This ring seals a hand-operated butterfly valve in a food line: across the bore, along the stem and between the two body halves.

- Pockets: one in each half, 33.5 mm across and 8.5 mm deep, closing face to face. Pipe bore 22.1 mm.
- Each pocket floor has a groove from 26.5 to 33.5 mm diameter, 2 mm deep.
- Disc: its rim is part of a 22.8 mm sphere and turns 90 degrees about the stem.
- Stem: 11.9 mm journals cross the ring on both sides. Round them the disc has 14 mm shoulders on the same sphere.
- The disc and both journals are one piece, so the ring must stretch over the shorter journal, which ends 22.5 mm from the pipe's axis.
- 10 bar from either side; milk, beer, juice, caustic and acid; water to 95 °C.
- 5,000 a year, plus spares.

The ring has to stretch, seal and stand hot cleaners, so it is EPDM, compression moulded with a side pin for each stem hole.

It is 18 mm wide for 17 mm of pocket, and the 1 mm squeeze seals its flat sides on the pocket floors. The crown is 21.7 mm across, so the disc presses in 0.55 mm a side as moulded. The crown band is 5 mm wide; from there the bore opens to 23 mm at the sides. That is 0.45 mm a side behind the pipe bore, because the squeeze pushes rubber inward.

A lip 1.2 mm high on each side hooks over the groove's inner wall without play and holds the ring against being dragged inward. The rest of the groove's depth takes displaced rubber.

The stem holes are 11 mm, to grip the journals by 0.45 mm a side. Flat pads 17.5 mm apart meet the disc's shoulders. The disc presses deepest there, about 1 mm beside the journals.

The part in CadQuery (millimetres):

```python
"""Seat. Pipe along Z, stem holes along Y."""

import cadquery as cq

EDGE = 0.3
LEAD_IN = 0.5
LIP_D = 26.5  # inner wall of the groove, which the seat's lip hooks over without play
SEAT_D = 33.5
SEAT_WIDTH = 18  # its flat sides seal on the whole of the pockets' floors
SEAT_MOUTH = 23  # set back, so that the squeeze brings it flush with the bore
CROWN_D, CROWN_WIDTH = 21.7, 5  # the band that the shut disc wipes into
LIP_HEIGHT = 1.2  # leaves room in its groove for the rubber that is displaced
PAD_GAP = 17.5  # between the flat pads round the stem holes
STEM_HOLE = 11
SHOULDER_D = 14

side = SEAT_WIDTH / 2
lip = [(SEAT_D / 2, side + LIP_HEIGHT), (LIP_D / 2, side + LIP_HEIGHT), (LIP_D / 2, side)]
section = [*lip, (SEAT_MOUTH / 2, side), (CROWN_D / 2, CROWN_WIDTH / 2)]
seat = (
    cq.Workplane("XZ")
    .polyline(section + [(x, -z) for x, z in reversed(section)])
    .close()
    .revolve(360, (0, 0), (0, 1))
    # The lips' corners, all of them wider than the mouth
    .edges("%CIRCLE")
    .filter(lambda e: 2 * e.radius() > SEAT_MOUTH + 1)
    .fillet(LEAD_IN)
)

# Pads for the disc's shoulders, ramped down to the bore
pad = (
    cq.Workplane("YZ")
    .polyline([
        (PAD_GAP / 2, -SHOULDER_D / 2),
        (SEAT_MOUTH / 2, -side + EDGE),
        (LIP_D / 2, 0),
        (SEAT_MOUTH / 2, side - EDGE),
        (PAD_GAP / 2, SHOULDER_D / 2),
    ])
    .close()
    .extrude(PAD_GAP / 2, both=True)
)
seat = seat.union(pad).union(pad.mirror("XZ"))

# Undersize holes that seal on the journals
stem_holes = cq.Workplane("XZ").circle(STEM_HOLE / 2).extrude(SEAT_D, both=True)

result = seat.cut(stem_holes)
```
